A self-shifting planetary gear in a prosthetic hand needs its toothed outer ring, which spins with the rest at light load and is locked against running back at heavy load. Three 19-tooth planets, module 0.3, circle an 11-tooth sun at 4.5 mm radius, between two hub faces 2.8 mm apart; the lower face is the datum. Below it, a C of 1 mm wire hugs a 15.2 mm hub with its middle 0.6 mm down and a gap of 20°, and has to drag the ring by the ends of that gap. Three 1.5 mm needles, from −0.1 to 3.7 mm, stand in an 18.1 mm cage inside a hardened 20.4 mm bore, and must wedge the ring there when 0.21 N m turns it backward. It runs in grease; 1,000 are made yearly.

Sun and planets fix the teeth: 11 + 2 × 19 = 49, module 0.3, broached over a height of 2.6 mm so that 0.1 mm stays free at each end.

The needles wedge on three flats, at 60°, 180° and 300° from the lug and 8.64 mm from the axis. A needle's centre then runs at 9.45 mm and the flat holds it at 9.39, which makes a wedge of 6.5°: shallow enough to grip in grease. A flat only 0.02 mm too deep would make it 7.5°, so the flats are ground after hardening to 54 HRC.

The outside is 17.9 mm, which runs free in the cage and leaves about 1 mm of steel between a flat and the tooth roots. A single lug, 2 mm wide, hangs 1.1 mm down into the C's gap. Whichever end it pushes, it eases the spring, so the drag stays low and even. The blank is turned from 42CrMo4 with a collar to grip, then milled to flats and lug.

CAD program (CadQuery, mm):

```python
"""Shift ring. The lower shift spring drags it round with the sun: high gear. Above 1.6 N m at the jaws it runs back, and the needles wedge on its flats: low gear.

The datum, the lower hub face, lies at z = 55.7 here."""

import math
import cadquery as cq

END_PLAY = 0.1
RING_GEAR = (0.3, 49, -0.35)
PRESSURE_ANGLE = 20
BACKLASH = 0.06  # in modules, off each tooth


def pitch_r(gear):
    return gear[0] * gear[1] / 2


def tip_d(gear):
    return gear[0] * (gear[1] + 2 + 2 * gear[2])


def polar(radius, angle):
    return radius * math.cos(math.radians(angle)), radius * math.sin(math.radians(angle))


SHIFT_Z = (55.7, 58.5)
HUB_D = 15.2
SHIFT_WIRE = 1
SHIFT_LUG = 2
SHIFT_ROOM = SHIFT_WIRE + 2 * END_PLAY
LUG_BORE = HUB_D + 0.4
RING_Z = (SHIFT_Z[0] + END_PLAY, SHIFT_Z[1] - END_PLAY)
PLANETS = 3
SHIFT_RING, SHIFT_FLAT = (17.9, SHIFT_Z[0] - SHIFT_WIRE, RING_Z[1]), 8.64  # the needles have 0.06 of play, and wedge at 6.5 degrees
SHIFT_RING_BORE = [(LUG_BORE, SHIFT_RING[1], RING_Z[0]), (14.2, *RING_Z)]


def cylinder(d, z0, z1):
    return cq.Workplane("XY", origin=(0, 0, z0)).circle(d / 2).extrude(z1 - z0)


def flank(module, teeth, shift, thin=BACKLASH, addendum=1.0, dedendum=1.25):
    """Points (radius, half angle) of an involute flank: its root, and three from the start of the involute to the tip."""
    alpha, pitch = math.radians(PRESSURE_ANGLE), module * teeth / 2
    base, root, tip = pitch * math.cos(alpha), pitch + module * (shift - dedendum), pitch + module * (shift + addendum)
    at_base = (math.pi / 2 + 2 * shift * math.tan(alpha) - thin) / teeth + math.tan(alpha) - alpha
    start = max(base, root)
    rolls = [(r, math.acos(min(1, base / r))) for r in (root, start, (start + tip) / 2, tip)]
    return [(r, math.degrees(at_base - math.tan(a) + a)) for r, a in rolls]


def broach_outline(gear, outside, thin):
    """Corners of a broach with the gear's teeth, cut down to a diameter."""
    side = flank(*gear, thin=thin, addendum=(outside / 2 - pitch_r(gear)) / gear[0] - gear[2], dedendum=1)
    side = side if side[0][0] < side[1][0] else side[1:]
    return [polar(r, k * 360 / gear[1] + way * a) for k in range(gear[1]) for way in (-1, 1) for r, a in side[::-way]]


RING_BROACH = broach_outline(RING_GEAR, tip_d(RING_GEAR) + 0.5 * RING_GEAR[0], -2 * BACKLASH)

shift = cylinder(*SHIFT_RING).faces("<Z or >Z").edges().chamfer(0.1)
for step in SHIFT_RING_BORE:
    shift = shift.cut(cylinder(*step))

room = (  # all but the lug
    cq.Workplane("XY", origin=(0, 0, RING_Z[0]))
    .circle(SHIFT_RING[0])
    .moveTo(5, 0)
    .rect(10, SHIFT_LUG)
    .extrude(-SHIFT_ROOM)
)
teeth = cq.Workplane("XY", origin=(0, 0, RING_Z[0])).polyline(RING_BROACH).close().extrude(5)
flats = (
    cq.Workplane("XY", origin=(0, 0, RING_Z[0]))
    .polarArray(SHIFT_FLAT + 1.5, 60, 360, PLANETS)
    .rect(3, 12)
    .extrude(5)
)

result = shift.cut(room).cut(teeth).cut(flats)
```
